The deck over an underwater vehicle's bow closes the space between the hull covers and the nose, and its top must lie flush with the nose, 6 mm above the frame. From the centre line and a line 0.5 mm before the covers' fore edge, it has side plates at ±650 mm and the nose at 595 mm. It rests on an aluminium bulkhead with M6 threads at 582.5 mm (±120, ±340, ±620) and on a polypropylene beam with M5 threads at 9 mm (±120, ±580). Two thruster tunnels of 260 mm bore open through it at ±490, 425 mm, and a 60 mm mast at 0, 80 mm. Beam, tunnels, mast and side plates are fast to a polypropylene shelf below, which is itself fast to the bulkhead and, 700 mm aft of it, to the aluminium frame that carries the covers and the laminate strip between them. It sees sea water, sun and -20 to +50 °C; 12 a year.

Temperature settles the material. Over the 1240 mm between the outer bulkhead screws, polypropylene would grow about 6 mm more than aluminium in 40 K, and close countersunk screws would make it buckle. Phenolic laminate grows nearly as aluminium does and does not corrode, so plain holes are enough on the bulkhead.

It is routed from 6 mm sheet, which brings the top flush with the nose. The panel is 1292 x 590.5 mm and so, as fitted, lies 4 mm clear of the side plates, 4.5 mm of covers and strip, and 0.5 mm of the nose. The tunnel openings match the 260 mm bores, so at that temperature no edge stands in the flow, and the mast has 4 mm of play all round. Six M6 countersunk screws leave the surface smooth over the bulkhead; on the beam, four M5 button-head screws with washers stand 4 mm proud.

The slots and the wide gaps are there for the polypropylene shelf, which in 40 K moves 5 mm per metre against the deck: the beam's threads by 3 mm at ±120 and 4.1 mm at ±580, where countersunk screws would allow nothing, the mast by 2.5 mm, too much for 1 mm of play, and the side plates by up to 3.3 mm, which would close a 0.5 mm gap. In the cold the shelf, 700 mm long, also draws bulkhead and deck 3.5 mm aft, towards covers and strip, so the deck's aft edge is cut back by 4 mm. The M5 screws stand in slots 6 mm wide, open at that edge, which is only 5 mm from the threads. The slots point to the middle of the bulkhead's row of threads and end 6 mm past the M5 thread's centre at ±120 and 7 mm past it at ±580; their screws are lightly tightened, so that the deck can slide. The mast's hole is 68 mm wide. The tunnels' edges shift by 2.6 mm at most, which can stay.

The part in build123d (millimetres):

```python
"""Foredeck. The line 0.5 mm before the covers' fore edge is at y = 2680, and the frame's top, on which the deck lies, at z = 196."""

import math
from dataclasses import dataclass, replace
from functools import cache
from build123d import *

WIDTH = 1350
PLATE = 25
PANEL = 6
INSIDE = WIDTH / 2 - PLATE
FRAME_Z = 196
SEAM = 0.5
SIDES = (-1, 1)
BOW_Y = 3262.5
COVER_Y = (705, 2680)
AFT_Y = COVER_Y[1] + 4  # the deck's aft edge; in the cold the shelf draws it 3.5 mm towards the covers
SIDE_GAP = 4  # in the cold the shelf draws each side plate in by up to 3.3 mm
TUNNEL_D = 280
TUNNEL_WALL = 10
TUNNEL_BORE = TUNNEL_D - 2 * TUNNEL_WALL
BOW_TUNNEL_X = 490
BOW_TUNNEL_Y = 3105
NOSE_BACK = BOW_Y + PLATE / 2
MAST_Y = 2760
MAST_D = 60
BELOW = (Align.CENTER, Align.CENTER, Align.MAX)
PITCH = {3: 0.5, 4: 0.7, 5: 0.8, 6: 1, 8: 1.25, 10: 1.5, 12: 1.75, 16: 2, 20: 1.5, 24: 3}
CLEARANCE = {3: 3.4, 4: 4.5, 5: 5.5, 6: 6.6, 8: 9, 10: 11, 16: 17.5}
HEAD = {3: 5.5, 4: 7, 5: 8.5, 6: 10, 8: 13, 10: 16, 16: 24}
SOCKET = {3: 2.5, 4: 3, 5: 4, 6: 5, 8: 6, 10: 8, 16: 14}
COUNTERBORE = {4: 8, 5: 11, 6: 13, 8: 18, 10: 22}
WASHER = {5: (5.3, 10, 1), 6: (6.4, 12, 1.6), 8: (8.4, 16, 1.6), 10: (10.5, 20, 2), 12: (13, 24, 2.5)}  # ISO 7089
SHOULDERED = {8: (16, 7, 5, 13), 10: (18, 9, 6, 16)}  # ISO 7379: head, its height, socket, thread length
CAP = "ISO4762"
SUNK = "ISO10642"
BUTTON = "ISO7380"
SHOULDER = "ISO7379"
HERE = Location()


def bore(places, d, depth, start=0, home=HERE):
    """Holes from start above each place, down its axis."""
    with Locations(*[home.inverse() * p * Pos(0, 0, start) for p in places]):
        Cylinder(d / 2, depth, align=BELOW, mode=Mode.SUBTRACT)


@dataclass(frozen=True)
class Screws:
    """A screw pattern. Each place lies on the joint face and points to the head; wall is what the screw passes."""

    head: str
    d: int
    length: int
    wall: float
    places: list
    recess: float = 0
    washer: bool = False

    @property
    def shank(self):
        return self.d

    @property
    def grip(self):
        return self.wall - self.recess + (WASHER[self.d][2] if self.washer else 0)

    @property
    def depth(self):
        return math.ceil(self.length - self.grip + 4 * PITCH[self.d])

    @property
    def floors(self):
        return each(self.places, Pos(0, 0, self.wall - self.recess))

    def on(self, frames):
        return replace(self, places=[f * p for f in frames for p in self.places])

    def clear(self, home=HERE, under=0):
        bore(self.places, CLEARANCE[self.d], self.wall + under, self.wall, home)
        if self.head == SUNK:
            rim, shank = 1.12 * self.d + self.recess, CLEARANCE[self.d] / 2
            with Locations(*[home.inverse() * p * Pos(0, 0, self.wall) for p in self.places]):
                Cone(shank, rim, rim - shank, align=BELOW, mode=Mode.SUBTRACT)
        elif self.recess:
            bore(self.places, COUNTERBORE[self.d], self.recess, self.wall, home)

    def tap(self, home=HERE, depth=None):
        bore(self.places, self.d, depth or self.depth, 0, home)

    def threads(self, home=HERE):
        """The tapped holes of a bought unit."""
        own = [home.inverse() * p for p in self.places]
        return [thread(False, self.d, p.position, (p * Pos(0, 0, -self.depth)).position) for p in own]

    def copies(self):
        return placed(each(self.places, Pos(0, 0, self.grip)), make_screw(self.head, self.d, self.length))


def thread(male, d, start, end):
    return {"male": male, "d": d, "pitch": PITCH[d], "from": [round(v, 3) for v in start], "to": [round(v, 3) for v in end]}


def placed(places, piece):
    return [p * piece for p in places]


def each(frames, *places):
    return [f * p for f in frames for p in places]


DECK_SCREWS = Screws(SUNK, 6, 20, PANEL, [Pos(s * x, BOW_Y, FRAME_Z) for s in SIDES for x in (120, 340, 620)])
BEAM_Y = COVER_Y[1] + 4
FOREDECK_SCREWS = Screws(BUTTON, 5, 20, PANEL, [Pos(s * x, BEAM_Y + 5, FRAME_Z) for s in SIDES for x in (120, 580)], washer=True)  # lightly tightened, in slots
SLOT_L, SLOT_W, SLOT_ENDS = 30, 6, (6, 7, 6, 7)  # the ends: how far each slot runs past its thread's centre


def revolved(*outline, mode=Mode.ADD):
    """A body of revolution about z, from (radius, z) corners; a third number rounds that corner."""
    revolve(outlined(Plane.XZ, *outline), Axis.Z, mode=mode)


def outlined(plane, *corners):
    """A sketch from corners; a third number rounds that corner."""
    with BuildSketch(plane) as sketch:
        Polygon(*[c[:2] for c in corners], align=None)
        for u, v, r in [c for c in corners if len(c) == 3]:
            fillet(sketch.vertices().sort_by_distance((u, v, 0))[0], r)
    return sketch.sketch


def round_holes(d, *centres):
    with Locations(*centres):
        Circle(d / 2, mode=Mode.SUBTRACT)


def hexagon(across, z0, z1, mode=Mode.ADD):
    with BuildSketch(Plane.XY.offset(z0)) as sketch:
        RegularPolygon(across / 2, 6, major_radius=False)
    extrude(sketch.sketch, z1 - z0, mode=mode)


@cache
def make_screw(head, d, length):
    r = d / 2
    shank = [(0, -length), (r - 0.1 * d, -length), (r, 0.1 * d - length)]
    with BuildPart() as screw:
        if head == CAP:
            revolved(*shank, (r, 0), (HEAD[d] / 2, 0), (HEAD[d] / 2, 0.9 * d), (HEAD[d] / 2 - 0.1 * d, d), (0, d))
            hexagon(SOCKET[d], 0.45 * d, d, Mode.SUBTRACT)
        elif head == SHOULDER:
            across, height, socket, threaded = SHOULDERED[d]
            tip = -length - threaded
            revolved((0, tip), (r - 0.1 * d, tip), (r, tip + 0.1 * d), (r, -length), (r + 1, -length), (r + 1, 0), (across / 2, 0), (across / 2, height - 0.8), (across / 2 - 0.8, height), (0, height))
            hexagon(socket, 0.4 * height, height, Mode.SUBTRACT)
        elif head == SUNK:
            revolved(*shank, (r, r - 1.12 * d), (1.12 * d, 0), (0, 0))
            hexagon(SOCKET[d] * 0.8, -0.44 * d, 0, Mode.SUBTRACT)
        else:
            revolved(*shank, (r, 0), (0.875 * d, 0), (0.875 * d, 0.1 * d), (0.7 * d, 0.35 * d), (0.42 * d, 0.55 * d), (0, 0.55 * d))
            hexagon(SOCKET[d] * 0.8, 0.2 * d, 0.55 * d, Mode.SUBTRACT)
    return screw.part


with BuildPart() as deck:
    with BuildSketch(Plane.XY.offset(FRAME_Z)):
        with Locations((0, (AFT_Y + NOSE_BACK - SEAM) / 2)):
            Rectangle(2 * (INSIDE - SIDE_GAP), NOSE_BACK - SEAM - AFT_Y)
        round_holes(TUNNEL_BORE, *[(s * BOW_TUNNEL_X, BOW_TUNNEL_Y) for s in SIDES])
        round_holes(MAST_D + 8, (0, MAST_Y))  # the mast moves 2.5 mm with the shelf
        for place, end in zip(FOREDECK_SCREWS.places, SLOT_ENDS):  # open at the aft edge, and pointing to the middle of the bulkhead's threads
            x, y, _ = tuple(place.position)
            turn = math.degrees(math.atan2(BOW_Y - y, -x))
            with Locations(Pos(x, y, 0) * Rot(0, 0, turn) * Pos(end - SLOT_L / 2, 0, 0)):
                SlotOverall(SLOT_L, SLOT_W, mode=Mode.SUBTRACT)
    extrude(amount=PANEL)
    DECK_SCREWS.clear()

result = deck.part
```
